- Clamps an aluminium piston on its rod and carries a loose plastic sleeve behind it.
- Datum: the piston hub's rear face, z = 0, rearward positive.
- Rod end: M10 x 1.25, reaching z = 15. The piston's bore is 12 mm with a 0.3 mm chamfer.
- Sleeve: 28 mm long with a 20.25 mm bore. At its piston end is an inner lip, 17.3 mm bore and 2 mm thick, which must be trapped with slight play.
- The nut is fitted through the sleeve and tightened to 20 N m from behind, with anaerobic thread locker on its thread.
- The cavity behind ends at z = 42.
- Retracting at 12 bar pushes 1,980 N against it.
- It rides with the piston, so low mass helps.
- 20,000 a year.

The nut has to do what a shoulder on the rod would do. A neck 17 mm wide and 2.15 mm long holds the sleeve's lip with 0.15 mm of play. Behind it the body grows to 19.9 mm and carries the sleeve over its full 28 mm.

The hexagon follows, 17 mm across flats and 7 long. At 19.6 mm over its corners it fits within the sleeve's bore, and it ends at z = 35.

Tightening to 20 N m clamps with about 10 kN, five times the air's push. The neck bears on some 86 mm² of piston, or 116 MPa, which a wrought aluminium piston takes.

The thread is 18 mm long, of which the rod uses 15. Beyond it the nut is hollowed to 13 mm to save moving mass. Cold heading forms neck, body and hexagon in C10C; piercing, tapping and zinc plating follow.

The model, in FreeCAD:

```python
"""Piston nut. It bears on the piston at z = 0, and its neck traps the lip of the plastic sleeve."""

import math

import FreeCAD as App
import Part
from FreeCAD import Vector

CUSHION_L = 22  # the air cushion's length; the sleeve, BOSS_L, is 6 longer
BREAK = 0.3  # broken edges
THREAD_LEAD = 0.4  # at the thread's mouth, on the piston's side
NECK_D, NECK_L = 17, 2.15  # takes the sleeve's lip
STUB_D = 10
PISTON_NUT_D, PISTON_NUT_AF, PISTON_NUT_HEX_L = 19.9, 17, 7
PISTON_NUT_THREAD_L, PISTON_NUT_HOLLOW_D = 18, 13
BOSS_L = CUSHION_L + 6
PISTON_NUT_L = BOSS_L + PISTON_NUT_HEX_L


def half_section(*points):
    """A closed outline of (radius, z), to be revolved about Z."""
    corners = [Vector(r, 0, z) for r, z in points]
    return Part.Face(Part.makePolygon(corners + corners[:1]))


boss = half_section((0, 0), (NECK_D / 2 - BREAK, 0), (NECK_D / 2, BREAK), (NECK_D / 2, NECK_L), (PISTON_NUT_D / 2 - BREAK, NECK_L),
                    (PISTON_NUT_D / 2, NECK_L + BREAK), (PISTON_NUT_D / 2, BOSS_L), (0, BOSS_L)).revolve(Vector(0, 0, 0), Vector(0, 0, 1), 360)

hex_r = PISTON_NUT_AF / 2 / math.cos(math.radians(30))
corners = [Vector(hex_r * math.cos(math.radians(60 * i)), hex_r * math.sin(math.radians(60 * i)), BOSS_L) for i in range(6)]
hexagon = Part.Face(Part.makePolygon(corners + corners[:1])).extrude(Vector(0, 0, PISTON_NUT_HEX_L))
nut = boss.fuse(hexagon).removeSplitter()

nut = nut.cut(Part.makeCylinder(STUB_D / 2, PISTON_NUT_L))
nut = nut.cut(Part.makeCone(STUB_D / 2 + THREAD_LEAD, STUB_D / 2, THREAD_LEAD))
nut = nut.cut(Part.makeCylinder(PISTON_NUT_HOLLOW_D / 2, PISTON_NUT_L, Vector(0, 0, PISTON_NUT_THREAD_L)))

result = nut.removeSplitter()
Part.show(result)
```
